Four live heating coils are stretched between two end pieces, and this is the end piece. The same part should serve both ends; 8,000 are needed a year.

Seen from the end, x counts from the middle and heights from the underside of the earthed shelf.

- Two shelf tabs, 13 wide and 12.5 high, stand behind it at x ±16, with 3.2 mm holes 7.8 up.
- Coil axes: x ±8 and ±24, 20 up.
- Metal connectors lie on the rear face, held by 3 mm rivets 20 up: at x 0 and ±16 at one end, at ±16 only at the other. Their prongs, 3.2 high and 0.5 thick, come through near the coil axes, with faces up to 0.6 to either side.
- An earthed roof lies 27.5 up; side walls stand at x ±36.5.
- Wire at 350 °C, 115 V; coil pull about 0.1 N each.

Hot wire at 350 °C and mains voltage on one flat part point to mica. Plastics fail at that heat, and ceramic would need a mould. The pull of the coils is tiny, so 1.5 mm sheet is stiff enough. A die pierces and blanks it in one stroke.

The plate is 70 mm wide and runs from 2.5 to 27.5 mm up, where it meets the roof and closes the end of the warm space. Its lower corners are cut off at 5 mm.

Three rivet holes of 3.2 mm at x 0 and ±16 suit both ends; one end leaves the middle hole empty. The prong holes are round, 3.8 mm across. A prong's far corner lies 1.71 mm from the hole's centre, inside the 1.9 mm radius, whichever side the prong is on. That is what lets one plate do both jobs.

Between neighbouring holes in the row 4.5 mm of mica remains, three times the thickness, so the webs survive punching.

CAD program (build123d, mm):

```python
"""Mica plate, drawn lying on its rear face: heights above the shelf's underside run along y."""

from build123d import *

LUG_RELIEF = 2
MICA_TAB_W = 13
LEG_W = 15
ARCH_W = LEG_W + 2 * LUG_RELIEF
COILS, COIL_PITCH, COIL_Z = 4, 16, 20
MICA_L, MICA_LOW, MICA_TOP, MICA_T, MICA_CHAMFER = 70, 2.5, 27.5, 1.5, 5
RIVET_HOLE = 3.2
RIVET_SPAN = ARCH_W + MICA_TAB_W
RIVET_Z = 7.8
PRONG_HOLE = 3.8
FROM_FOOT = (Align.CENTER, Align.MIN)

# Holds one end of the four coils, and keeps the leads off them
with BuildPart() as plate:
    with BuildSketch() as outline:
        with Locations((0, MICA_LOW)):
            Rectangle(MICA_L, MICA_TOP - MICA_LOW, align=FROM_FOOT)
        chamfer(outline.vertices().group_by(Axis.Y)[0], MICA_CHAMFER)
        with Locations((0, COIL_Z)):
            for count, d in ((COILS, PRONG_HOLE), (COILS - 1, RIVET_HOLE)):
                with GridLocations(COIL_PITCH, 0, count, 1):
                    Circle(d / 2, mode=Mode.SUBTRACT)
        with Locations((0, RIVET_Z)), GridLocations(RIVET_SPAN, 0, 2, 1):
            Circle(RIVET_HOLE / 2, mode=Mode.SUBTRACT)
    extrude(amount=MICA_T)

result = plate.part
```
